Both ends of a servo motor's stator core need a piece that keeps the coils off the steel and holds their ends; 2,400 a year. From the core's end face and axis: twelve teeth, 3.2 mm wide, the first centred at 0 degrees, stand between slots that run from 12.8 to 21.8 mm radius, with 1.6 mm mouths. Slot liners stick out 2.6 mm and must be stopped there. Three 1.6 mm holes lie at 23.3 mm radius, at 0, 150 and 210 degrees. Coils of 0.315 mm wire start at 16 mm radius. At the rear, each tooth has two 0.64 mm terminal pins at 14.4 mm radius, 7.5 degrees to either side. A board rests 9 mm up, with 1.7 mm holes at 23.1 mm radius, at 45, 180 and 315 degrees. Room: a 49 mm bore, 13 mm height and a 22 mm rotor inside. The winding reaches 141 °C and 340 V.

Heat, soldered pins and many small features point to moulded PPS-GF40. Pegs and posts are symmetrical about one axis, so the piece can be turned over and a single mould serves both ends.

A slotted plate, 2.8 mm thick, backs the liners' ends with 0.2 mm of play. Horns on it overhang the liners as stops and rise to 6 mm. Each has two 0.63 mm holes for pins: the filled plastic is brittle, so the fit is only 0.01 mm tight and the pins' barbs do the holding.

Over each tooth a crown, 3.6 mm high with 0.7 mm rounded edges, lifts the wire off the steel. The outer wall is 1.7 mm thick at its top, and carries the board at 9 mm. Three posts stand 3 mm above it, so they find their holes before the pins do.

Horns and walls have draft. A flat on the rim keeps the gate's stub inside the 49 mm bore.

CAD program (build123d, mm):

```python
"""End insulator. z = 0 lies on the stack. Its plate backs the liners' ends, and the horns overhang them as stops.
Each coil runs over a crown, between a horn with two terminal pins and the wall that carries the board."""

import math
from build123d import *

SMALL_EDGE = 0.3
SLOTS = 12
STATOR_BORE = 22.8
TOOTH_W, MOUTH_W, SLOT_FROM, SLOT_TO, SLOT_R, TIP_R = 3.2, 1.6, 12.8, 21.8, 0.8, 0.25
HALF_PITCH = 180 / SLOTS
PEG_R = 23.3
PEG_ANGLES = (0, 150, 210)
PEG_D = 1.4
PEG_H = 1.8
FILM_END_PLAY = 0.2
FILM_OVER = 2.6  # at each end of the stack: with the film's edge, more than the 2.5 of creepage that a 240 V supply asks
INSULATOR_D, INSULATOR_BORE, INSULATOR_T, INSULATOR_H = 48.4, 23.2, FILM_OVER + FILM_END_PLAY, 9
CROWN_H, CROWN_R, HORN_H, HORN_TO = 3.6, 0.7, 6, 15.3
WALL_R, WALL_T, DRAFT = 23.1, 1.7, 1
GATE_ANGLE, GATE_FLAT_AT = 90, 23.7
POST_ANGLES = (45, 180, 315)
POST_D = 1.4
POST_L = 3
TERMINAL_R, TERMINAL_ANGLE, TERMINAL_D, TERMINAL_FIT, TERMINAL_HOLE_D = 14.4, 7.5, 0.64, 0.01, 0.9
TERMINAL_SUNK = 2.6


def tan(degrees):
    return math.tan(math.radians(degrees))


def polar(radius, degrees):
    return radius * math.cos(math.radians(degrees)), radius * math.sin(math.radians(degrees))


TEETH = [k * 360 / SLOTS for k in range(SLOTS)]
TERMINALS = [polar(TERMINAL_R, tooth + side * TERMINAL_ANGLE) for tooth in TEETH for side in (-1, 1)]
UP = (Align.CENTER, Align.CENTER, Align.MIN)
DOWN = (Align.CENTER, Align.CENTER, Align.MAX)


def half_section(*points):
    """The sketch of a turned shape, from (diameter, z) corners."""
    with BuildSketch(Plane.XZ) as sketch:
        with BuildLine():
            Polyline([(d / 2, z) for d, z in points], close=True)
        make_face()
    return sketch.sketch


def rims(part, z, radius):
    """The round edges of that radius at height z."""
    return [e for e in part.edges().filter_by(GeomType.CIRCLE) if abs(e.radius - radius) < 1e-4 and abs(e.arc_center.Z - z) < 1e-4]


def flank(x, inset=0):
    """Half the width of a slot that lies along +x, less an inset square to the tooth."""
    return x * tan(HALF_PITCH) - (TOOTH_W / 2 + inset) / math.cos(math.radians(HALF_PITCH))


SLOT_SIDE = [(STATOR_BORE / 2 - 1, MOUTH_W / 2, 0), (SLOT_FROM, MOUTH_W / 2, TIP_R), (SLOT_FROM, flank(SLOT_FROM), TIP_R), (SLOT_TO, flank(SLOT_TO), SLOT_R)]
SLOT_OUTLINE = [(x, -y, r) for x, y, r in SLOT_SIDE] + SLOT_SIDE[::-1]


def rounded_outline(points):
    """A sketch through (x, y, corner radius) points."""
    with BuildSketch() as sketch:
        with BuildLine():
            Polyline([p[:2] for p in points], close=True)
        make_face()
        for x, y, radius in points:
            if radius:
                fillet(sketch.vertices().sort_by_distance((x, y, 0))[0], radius)
    return sketch.sketch


def slotted_ring(outside, bore):
    slot = rounded_outline(SLOT_OUTLINE)
    with BuildSketch() as ring:
        Circle(outside / 2)
        Circle(bore / 2, mode=Mode.SUBTRACT)
        with PolarLocations(0, SLOTS, start_angle=HALF_PITCH):
            add(slot, mode=Mode.SUBTRACT)
    return ring.sketch


def across_tooth(x, y):
    """A point of the slot that lies along +x, as seen from the tooth before it."""
    c, s = polar(1, HALF_PITCH)
    return x * c - y * s, x * s + y * c


inside, lean = 2 * WALL_R - WALL_T, (INSULATOR_H - INSULATOR_T) * tan(DRAFT)
side = [across_tooth(x, -MOUTH_W / 2) for x in (INSULATOR_BORE / 2 - 1, HORN_TO)]
with BuildPart() as insulator:
    extrude(slotted_ring(INSULATOR_D, INSULATOR_BORE), amount=INSULATOR_T)
    revolve(half_section((inside - lean, INSULATOR_T), (INSULATOR_D, INSULATOR_T), (inside + 2 * WALL_T, INSULATOR_H), (inside, INSULATOR_H)))
    with BuildSketch(Plane.XZ.rotated((0, 0, GATE_ANGLE))):  # this flat keeps the gate's stub off the housing
        Polygon((GATE_FLAT_AT, 0), (INSULATOR_D, 0), (INSULATOR_D, INSULATOR_H), (GATE_FLAT_AT - lean, INSULATOR_H), (GATE_FLAT_AT, INSULATOR_T), align=None)
    extrude(amount=INSULATOR_D / 2, both=True, mode=Mode.SUBTRACT)
    with BuildPart(mode=Mode.PRIVATE) as tooth:
        with Locations((HORN_TO - 1, 0, INSULATOR_T)):  # crown
            Box(WALL_R - HORN_TO + 1, TOOTH_W, CROWN_H - INSULATOR_T, align=(Align.MIN, Align.CENTER, Align.MIN))
        fillet(tooth.edges().filter_by(Axis.X).group_by(Axis.Z)[-1], CROWN_R)
        with BuildSketch(Plane.XY.offset(INSULATOR_T)):  # horn
            Polygon(*[(x, -y) for x, y in side], across_tooth(HORN_TO, -HORN_TO * tan(HALF_PITCH)), *side[::-1], align=None)
            Rectangle(INSULATOR_BORE, INSULATOR_BORE, mode=Mode.SUBTRACT)
        extrude(amount=HORN_H - INSULATOR_T, taper=DRAFT)
        with Locations([(x, y, HORN_H) for x, y in TERMINALS[:2]]):
            CounterSinkHole((TERMINAL_D - TERMINAL_FIT) / 2, TERMINAL_HOLE_D / 2, TERMINAL_SUNK, 90)
    with PolarLocations(0, SLOTS):
        add(tooth.part)
    with Locations([polar(PEG_R, angle) for angle in PEG_ANGLES]):
        Cylinder(PEG_D / 2, PEG_H, align=DOWN)
    with Locations([(*polar(WALL_R, angle), INSULATOR_H) for angle in POST_ANGLES]):  # they enter the board before the pins do
        Cylinder(POST_D / 2, POST_L, align=UP)
    chamfer(rims(insulator, -PEG_H, PEG_D / 2) + rims(insulator, INSULATOR_H + POST_L, POST_D / 2), SMALL_EDGE)

result = insulator.part
```
